- Purpose: pulls a pivot pin endwise through a fork, so that bearings and spacers between the lugs are clamped solid.
- Datum: the flat back of the fork's far lug, at least 80 mm across, with a 55 mm bore in its centre.
- The pin ends 1 mm below that face. It has four M8 threads, 16 mm deep, on a 38 mm circle.
- Tightened, each screw pulls about 15 kN, 60 kN in all.
- The disc has no other seat to centre it.
- Indoor, cardboard dust.
- Yearly need: 200.

The disc bridges the lug's 55 mm bore and passes 60 kN from the screws to the rim round it. It is turned from C45 and blackened.

A diameter of 76 mm gives a bearing band about 10 mm wide round the bore and stays within the lug's flat. At 10 mm thick, the shear round the bore is 60 kN / (π × 55 × 10 mm²) = 35 MPa. Bending across two screw holes is higher, roughly 60 kN × 10 mm / π over 850 mm³ = 225 MPa, still below C45's yield. The 1 mm between pin and disc stays open, so the screws really draw the pin and don't just close on its end.

The four 9 mm holes are countersunk to 17.9 mm. The conical heads centre the disc on the pin, so it needs no spigot, and they finish flush. The countersinks go 4.5 mm deep and leave more than half the thickness under the heads.

CAD program (CadQuery, mm):

```python
"""Link disc."""

import cadquery as cq

FORK_BACK_D = 80
LINK_DISC = (FORK_BACK_D - 4, 10)  # diameter, thickness
LINK_PIN_TAPS = (19, 45, 360, 4)  # radius, first angle, span, count
LINK_DISC_HOLES = (9, 17.9, 90)  # diameter, countersink's diameter and angle
LEAD = 1

disc = (
    cq.Workplane("XY")
    .circle(LINK_DISC[0] / 2)
    .extrude(LINK_DISC[1])
    .edges("%CIRCLE")
    .chamfer(LEAD)
)

result = (
    disc.faces(">Z")
    .workplane(origin=(0, 0, LINK_DISC[1]))
    .polarArray(*LINK_PIN_TAPS)
    .cskHole(*LINK_DISC_HOLES)
)
```
